Design the fixed support over a gas valve. It holds a piezo stack above, a position probe on the axis and a closing spring below. Datum: valve axis, with z = 0 at the valve's seat.

- It stands at z = 9 on a body with M2.5 threads at x ±10.5, y ±3.5.
- A crosshead, 10 mm wide in x and 27 long in y, passes through; its top is at z = 13 and lifts 0.025.
- Spring on the crosshead: 8.4 mm outside, 7 mm long as fitted, 55 N.
- Probe: 4.97 x 11.5 mm, lower face at z = 13.1, a 1.13 mm coax leaving toward −x at z = 24. It must lift out with its lead on.
- Stack: shoulder at z = 30, spigot 7.97 x 4.5 mm below, pushing down 64 N.
- A moving yoke's legs pass with inner faces at y ±6.5.

Probe and stack are locked from +x. Width available 27 mm. Dry air, 15 to 50 °C; 4,000 a year.

Probe, spring and stack must share one axis, so I mill the bridge from bar and keep the probe's bore and the stack's nest in line. It stays outside the gas, which allows free-cutting 303.

The block is 26 x 12 x 21 mm; 12 mm in y leaves 0.5 mm to each yoke leg. A vault 11 mm wide clears the crosshead by 0.5 mm a side and 1 mm above. An 8.8 mm pocket rises to z = 20 and seats the spring. A 5 mm bore continues upward for the probe, into an 8 mm nest, 5 mm deep, that leaves 0.5 mm under the spigot, so the stack rests on its shoulder.

A 2 mm slot toward −x, open to the top, lets the probe come out with its lead. Two M3 set-screw holes enter from +x at z = 22.5 and 27.5. The thinnest wall, 0.65 mm, lies between these and the 2.7 mm holes for the M2.5 screws.

The model, in CadQuery:

```python
"""Bridge."""

import cadquery as cq

CLEAR = {2: 2.2, 2.5: 2.7, 3: 3.4, 4: 4.5}
BLOCK_R = 2
BODY_W = 26
BODY_H = 9
CROSS_T = 3.6
CROSS_GAP = 0.4
SPRING_L = 7
BRIDGE_L, BRIDGE_H, BRIDGE_BOLTS, VAULT_W, VAULT_GAP, POCKET_D = 12, 21, (21, 7), 11, 1, 8.8
SPIGOT_D = 8
NEST_H = 5
PROBE_D = 5
LEAD_W = 2
LEAD_Z = 24
PROBE_SCREW_Z = 22.5
CROSS_TOP, BRIDGE_TOP = BODY_H + CROSS_GAP + CROSS_T, BODY_H + BRIDGE_H
SET_SCREWS = [(PROBE_D, PROBE_SCREW_Z), (SPIGOT_D, BRIDGE_TOP - NEST_H / 2)]  # bore, height


def corners(size, y=0):
    """The four places of a bolt pattern, going round."""
    return [(i * size[0] / 2, y + j * size[1] / 2) for i, j in ((1, 1), (-1, 1), (-1, -1), (1, -1))]


vault = cq.Workplane("XY").rect(VAULT_W, BRIDGE_L).extrude(CROSS_TOP + VAULT_GAP)
pocket = cq.Workplane("XY").circle(POCKET_D / 2).extrude(CROSS_TOP + SPRING_L)
lead = (  # way for the probe's lead
    cq.Workplane("XY", origin=(-BODY_W / 2, 0, LEAD_Z - LEAD_W / 2))
    .rect(BODY_W, LEAD_W)
    .extrude(BRIDGE_H)
)
set_screws = (
    cq.Workplane("YZ", origin=(BODY_W / 2, 0, 0))
    .pushPoints([(0, z) for _, z in SET_SCREWS])
    .circle(3 / 2)
    .extrude(-BODY_W / 2)
)

bridge = (
    cq.Workplane("XY", origin=(0, 0, BODY_H))
    .rect(BODY_W, BRIDGE_L)
    .extrude(BRIDGE_H)
    .edges("|Z")
    .fillet(BLOCK_R)
    .cut(vault)
    .cut(pocket)
    .faces(">Z")
    .workplane(origin=(0, 0, BRIDGE_TOP))
    .cboreHole(PROBE_D, SPIGOT_D, NEST_H)
    .pushPoints(corners(BRIDGE_BOLTS))
    .hole(CLEAR[2.5])
    .cut(lead)
    .cut(set_screws)
)

result = bridge
```
